Warm air leaves a robot's body through four level slots in each side panel, each 112 × 4 mm and 7.6 mm from the next. A 6 mm foam mat of 144 × 40 mm lies centred over them and has to be held there, pressed to 4 mm, and changed from outside. This piece holds it. The panel has four M3 threads on a rectangle of 126 × 25 mm centred on the slots, with 4 mm spacers standing on them. Measured from that centre, a wheel mount begins 29 mm below and a screw head 76 mm towards the front. Road spray and the odd shoe hit it. Twenty are wanted each year.

The air has already been throttled by the panel's slots, so this plate shouldn't throttle it again. I repeat the same four slots, 112 × 4 mm at 7.6 mm, in line with those behind. The air then goes straight through the foam, and about 1,780 mm² stays open.

The plate is 144 × 40 mm. That covers the mat and leaves metal round the four 3.4 mm screw holes, yet stays 9 mm above the wheel mount and 4 mm short of the screw head.

At 3.04 mm thick, the 3.6 mm webs between the slots are stiff enough to press the foam evenly, and a shoe bears on several of them at once. It is laser-cut from 5052 and powder coated. Undoing four screws frees the mat.

CAD program (CadQuery, mm):

```python
"""Vent plate."""

import cadquery as cq


def grid(spans):
    return [(a * spans[0] / 2, b * spans[1] / 2) for a in (-1, 1) for b in (-1, 1)]


SHEET = 3.04
CLEAR = {3: 3.4, 4: 4.5, 5: 5.5, 6: 6.6, 8: 9}  # clearance holes
VENT = (144, 40)
VENT_HOLES = (126, 25)
VENT_SLOT, VENT_PITCH, VENT_ROWS = (112, 4), 7.6, 4

plate = cq.Workplane("XY").rect(*VENT).extrude(SHEET).edges("|Z").fillet(2)

vent_slots = (
    cq.Workplane("XY")
    .rarray(1, VENT_PITCH, 1, VENT_ROWS)
    .slot2D(*VENT_SLOT)
    .extrude(SHEET)
)

holes = (
    cq.Workplane("XY")
    .pushPoints(grid(VENT_HOLES))
    .circle(CLEAR[3] / 2)
    .extrude(SHEET)
)

result = plate.cut(vent_slots).cut(holes)
```
